Two upright sides of a small turret frame need a tie at the rear to keep them parallel and square.

- The sides' inner faces are 46 mm apart, and each side is 3 mm thick.
- Each side has two slots, 3.25 mm wide and 4.25 mm high, centred 41.2 and 52.7 mm above the table.
- An M3 x 12 screw comes through each side midway between its slots, for an ordinary M3 nut (5.5 mm across flats, 2.4 mm thick).
- A tilting head swings just above. At full tilt its screw heads come down to 56.2 mm above the table where they pass over this part.
- The tilt servo can twist the frame with 0.15 N m.
- Pupils assemble it by hand. Yearly need: 1,000.

Height decides this piece. The upper slots need material up to 54.7 mm, and the swinging screw heads reach 56.2 mm. I end it at 54.7 mm, which leaves 1.5 mm clear and makes the plate 15.5 mm high.

It is laser-cut 3 mm MDF, to suit the slots. Two 4 mm tabs at each end locate the sides, and the screw between them pulls the side against the plate's end.

Each nut drops into a cross-shaped cut-out: a 3.4 mm channel, 10 mm deep, with a 5.8 x 2.7 mm pocket starting 3.2 mm from the end. The pocket keeps the nut from turning, so one screwdriver is enough. About 4.8 mm of sheet remains above and below it.

CAD program (CadQuery, mm):

```python
"""Rear cross plate, lying flat on z = 0. The origin is at its middle, and y is its height in the frame: y = 0 lies 46.95 above the table."""

import cadquery as cq

T = 3  # MDF
LEAD_IN = 0.5  # on every tab
M3_CLEAR = 3.4
NUT_AF, NUT_H = 5.5, 2.4  # ISO 4032 M3
NUT_PLAY = 0.3
NUT_NECK = 3.2  # from a plate's edge to its captive nut
T_SLOT_DEPTH = 10
YOKE_HALF = 23  # from the middle to the sides' inner faces
REAR_CROSS_H, REAR_TAB = 15.5, 4  # low enough to clear the tilting head


def tabs(height, tab_width):
    """Two strips along the plate, whose ends are its tabs."""
    return (
        cq.Workplane("XY")
        .rarray(1, height - tab_width, 1, 2)
        .box(2 * (YOKE_HALF + T), tab_width, T, centered=(True, True, False))
        .edges("|Z")
        .chamfer(LEAD_IN)
    )


def t_slots():
    """Screw channel and pocket for an ISO 4032 M3 nut, from both ends of the plate toward its middle."""
    pocket = NUT_H + NUT_PLAY
    channels = (
        cq.Workplane("XY")
        .rarray(2 * YOKE_HALF - T_SLOT_DEPTH, 1, 2, 1)
        .rect(T_SLOT_DEPTH, M3_CLEAR)
        .extrude(T)
    )
    pockets = (
        cq.Workplane("XY")
        .rarray(2 * (YOKE_HALF - NUT_NECK) - pocket, 1, 2, 1)
        .rect(pocket, NUT_AF + NUT_PLAY)
        .extrude(T)
    )
    return channels.union(pockets)


def cross_plate(height, tab_width):
    return (
        cq.Workplane("XY")
        .box(2 * YOKE_HALF, height, T, centered=(True, True, False))
        .union(tabs(height, tab_width))
        .cut(t_slots())
    )


result = cross_plate(REAR_CROSS_H, REAR_TAB)
```
